In a small slide table, one outer raceway is fixed and takes the preload of the whole guide. This is that raceway. Sideways sizes and heights are from the line of its rollers, lengths from the table's rear end.

- Rollers: one row, 5 mm in diameter, crossed at ±45°. Their cage has a 0.8 mm strip centred on the roller line, which must run free.
- Table: floor 4.5 mm below the line, locating shoulder 15 mm outboard, 83 mm long, closed in front by a plate.
- M4 threads in the floor at 13, 36 and 59 mm, 9.5 mm outboard.
- The body passes 5 mm above the line.
- The rear end takes a stop plate with one M3 screw, 6.5 mm outboard.
- Load: 360 N up or down from roll of the table, and higher shocks at the stops.
- Annual need: 4,000.

The raceway sees line contact, so the rail is O1 tool steel, milled soft, hardened and ground. It fills the space between roller line and shoulder: its inner face stands 0.5 mm off the line, which clears the cage's strip by 0.1 mm, and its back lies on the shoulder at 15 mm. A height of 9 mm leaves 0.5 mm under the body.

The 80 mm length starts 2.2 mm inside the table's rear end, which gives the stop plate some shelter, and ends 0.8 mm short of the front plate.

M4 heads must not touch the body, so they sit in 8.5 mm counterbores, 5 mm deep, with 4 mm of steel below. About 1.5 mm remains between counterbore and groove, so the holes can't move inward. The groove has a relief for the grinding wheel and a flared mouth at the rear.

The model, in CadQuery:

```python
"""Fixed rail.

X runs forward from the rail's own rear end, 2.2 mm inside the table's; Y runs outboard and Z up, both from the roller line.
ROLLER_Y, SHOULDER_Y and RAIL_SCREW_Y are from the table's centre line, RAIL_SCREW_XS from its rear end."""

import math
import cadquery as cq


class Bore:
    """A hole from a face: drilled, and then tapped, reamed or counterbored."""

    def __init__(self, drill, depth, blind=True, thread=0, pitch=0, thread_depth=0,
                 sink=0, sink_depth=0, mouth=0.3, sink_r=0):
        self.drill = drill
        self.depth = depth                # of the full diameter
        self.blind = blind                # ends in the drill's point
        self.thread = thread
        self.pitch = pitch
        self.thread_depth = thread_depth
        self.sink = sink                  # counterbore
        self.sink_depth = sink_depth
        self.mouth = mouth                # lead-in chamfer
        self.sink_r = sink_r              # at the counterbore's floor, in steel that is hardened


DRILL_POINT = 140
ROLLER_Y = 12.5
SHOULDER_Y = 27.5
RAIL_SCREW_XS, RAIL_SCREW_Y = (13, 36, 59), 22
ROLLER_D = 5
VEE = ROLLER_D / math.sqrt(2)                   # from a roller's centre to the root of a 90 degree groove
VEE_RELIEF_W, VEE_RELIEF = 1, 0.2               # run-out for the grinding wheel
VEE_LEAD = 0.5                                  # lead-in at the raceways' ends
BAR_CHAMFER = 0.3
RAIL_L, RAIL_H, RAIL_INSET = 80, 9, 2.2
RAIL_YS = (0.5, SHOULDER_Y - ROLLER_Y)
RAIL_SCREW_HOLE = Bore(4.5, RAIL_H, False, sink=8.5, sink_depth=5, mouth=0.1, sink_r=0.5)
RAIL_STOPPER_Y = 6.5
STOPPER_THREAD = Bore(2.5, 5.8, True, 3, 0.5, 5, mouth=0.2)


def point_length(d):
    return d / 2 / math.tan(math.radians(DRILL_POINT / 2))


def drill(body, hole, normal, spots):
    """Cuts the hole at each spot of a face that looks along normal."""
    r, wide, step = hole.drill / 2, (hole.sink or hole.thread) / 2, hole.sink_depth or hole.thread_depth
    cutter = (
        cq.Workplane("XZ")
        .polyline([
            (0, 0),
            (wide + hole.mouth, 0),
            (wide, -hole.mouth),
            (wide, -step),
            (r, -step),
            (r, -hole.depth),
            (0, -hole.depth - hole.blind * point_length(hole.drill)),
        ])
        .close()
        .revolve(360, (0, 0), (0, 1))
    )
    if hole.sink_r:
        cutter = (
            cutter.edges("%CIRCLE")
            .filter(lambda e: abs(e.radius() - wide) < 1e-3 and abs(e.Center().z + step) < 1e-3)
            .fillet(hole.sink_r)
        )
    for spot in spots:
        body = body.cut(cutter.val().moved(cq.Plane(origin=spot, normal=normal).location))
    return body


rail = (
    cq.Workplane("XY", origin=(0, RAIL_YS[0], -RAIL_H / 2))
    .box(RAIL_L, RAIL_YS[1] - RAIL_YS[0], RAIL_H, centered=False)
    .edges("|X")
    .chamfer(BAR_CHAMFER)
)

# V-groove and its root relief
raceway = cq.Workplane("YZ").polygon(4, 2 * VEE).extrude(RAIL_L)
relief = (
    cq.Workplane("XY", origin=(0, 0, -VEE_RELIEF_W / 2))
    .box(RAIL_L, VEE + VEE_RELIEF, VEE_RELIEF_W, centered=False)
)
rail = rail.cut(raceway).cut(relief)

rail = drill(rail, RAIL_SCREW_HOLE, (0, 0, 1),
             [(x - RAIL_INSET, RAIL_SCREW_Y - ROLLER_Y, RAIL_H / 2) for x in RAIL_SCREW_XS])
rail = drill(rail, STOPPER_THREAD, (-1, 0, 0), [(0, RAIL_STOPPER_Y, 0)])

# flare of the V-groove in the rear end face
raceway_lead = (
    cq.Workplane("YZ")
    .polygon(4, 2 * (VEE + VEE_LEAD * math.sqrt(2)))
    .extrude(2 * VEE_LEAD, taper=45)
)
rail = rail.cut(raceway_lead)

result = rail
```
